Driven by a nylon pinion of 9 teeth (module 0.35, 20°, profile shift +0.25), this gear turns a toy quadcopter's propeller at up to 5,600 rpm with a peak of 12 mN m, at a ratio of about 6.2. The centres are 11.375 mm, and grow to 11.455 in room air. It is pressed on a 2 mm shaft seat, 7 long, whose knurl stands 0.15 proud on the diameter, down to a collar of 3.2 mm at z = 0, and on its way it must pass a smaller knurl of 1.75; beyond a radius of 2.4 a fixed beam rises to z = 0.25, fixed bosses come down to z = 3.35, and posts stand with their inner sides 10.6 from the axis. The yearly need is 400,000.

Fifty-six teeth give 6.2 to 1. A profile shift of −0.25 balances the pinion's, so the standard centre distance holds, and the tip radius of 10.05 mm clears the posts. At the 9.8 mm pitch radius, 12 mN m is a tooth force of 1.2 N, which a 1.8 mm face in acetal carries easily. Acetal also runs well against nylon.

The rim starts at z = 0.8, above the fixed beam, while the hub goes down to the collar. The hub is 7 mm long, because a thin plastic disc alone would neither grip the knurl nor run true. Its 1.95 mm bore passes the smaller knurl freely, and is 0.2 mm tight on the crests of its own.

To save mass the web is 0.8 mm thick with five 4.6 mm holes. The gear is moulded with all its teeth in one cavity, and fed at the hub so that it fills evenly outward.

The model, in CadQuery:

```python
"""Main gear."""

import math
import cadquery as cq

MODULE = 0.35
GEAR_TEETH = 56
SHIFT, BACKLASH = 0.25, 0.06
GEAR_FACE, GEAR_RIM_Z, GEAR_WEB, GEAR_RIM_R = 1.8, 0.8, 0.8, 8.4
GEAR_HUB_R, GEAR_HUB_L = 1.9, 7
GEAR_HOLES, GEAR_HOLE_R, GEAR_HOLE_CIRCLE = 5, 2.3, 5.2
KNURL_PRESS = 0.05
GEAR_SEAT_D = 2


def slope(degrees):
    return math.tan(math.radians(degrees))


def pin(radius, start, end, draft=0.5):
    """A round pin along z that has its radius at its end, and widens toward its start."""
    length = abs(end - start)
    root = radius + length * slope(draft)
    return cq.Workplane(obj=cq.Solid.makeCone(root, radius, length, cq.Vector(0, 0, start), cq.Vector(0, 0, end - start)))


def gear_profile(teeth, shift, z):
    """An involute spur gear of 20 degrees, with a tooth on -x."""
    pressure = math.radians(20)
    pitch = MODULE * teeth / 2
    base, tip, root = pitch * math.cos(pressure), pitch + MODULE * (0.95 + shift), pitch - MODULE * (1.25 - shift)
    involute = lambda a: math.tan(a) - a
    half = (MODULE * (math.pi / 2 + 2 * shift * math.tan(pressure)) - BACKLASH / 2) / (2 * pitch) + involute(pressure)
    flank = [(r, half - involute(math.acos(min(base / r, 1)))) for r in (root, (root + tip) / 2, tip)]

    def at(r, a, n):
        angle = math.pi + math.tau * n / teeth + a
        return (r * math.cos(angle), r * math.sin(angle))

    profile = cq.Workplane("XY", origin=(0, 0, z)).moveTo(*at(root, -flank[0][1], 0))
    for k in range(teeth):
        rise, fall = [at(r, -a, k) for r, a in flank], [at(r, a, k) for r, a in flank[::-1]]
        profile = profile.threePointArc(rise[1], rise[2]).lineTo(*fall[0]).threePointArc(fall[1], fall[2])
        if k < teeth - 1:
            profile = profile.lineTo(*at(root, -flank[0][1], k + 1))
    return profile.close()


def lead_in(radius, z, way):
    """The chamfer at a bore's mouth at z; way is the direction into the bore."""
    return cq.Workplane(obj=cq.Solid.makeCone(radius + 0.2, radius - 0.02, 0.33, cq.Vector(0, 0, z), cq.Vector(0, 0, way)))


rim_top, web = GEAR_RIM_Z + GEAR_FACE, (GEAR_FACE - GEAR_WEB) / 2
bore = (GEAR_SEAT_D - KNURL_PRESS) / 2  # it passes freely over the shaft's smaller knurl, and the hub stops on the shaft's collar

gear = (
    gear_profile(GEAR_TEETH, -SHIFT, GEAR_RIM_Z)
    .extrude(GEAR_FACE)
    .cut(pin(GEAR_RIM_R, 0, GEAR_RIM_Z + web, 2))
    .cut(pin(GEAR_RIM_R, GEAR_HUB_L, rim_top - web, 2))
    .union(pin(GEAR_HUB_R, rim_top - web, GEAR_HUB_L))
    .union(pin(GEAR_HUB_R, GEAR_RIM_Z + web, 0))
)
gear = (
    gear.copyWorkplane(cq.Workplane("XY", origin=(0, 0, GEAR_HUB_L)))
    .polarArray(GEAR_HOLE_CIRCLE, 0, 360, GEAR_HOLES)
    .hole(2 * GEAR_HOLE_R)
    .pushPoints([(0, 0)])
    .hole(2 * bore)
    .cut(lead_in(bore, 0, 1))
)

result = gear
```
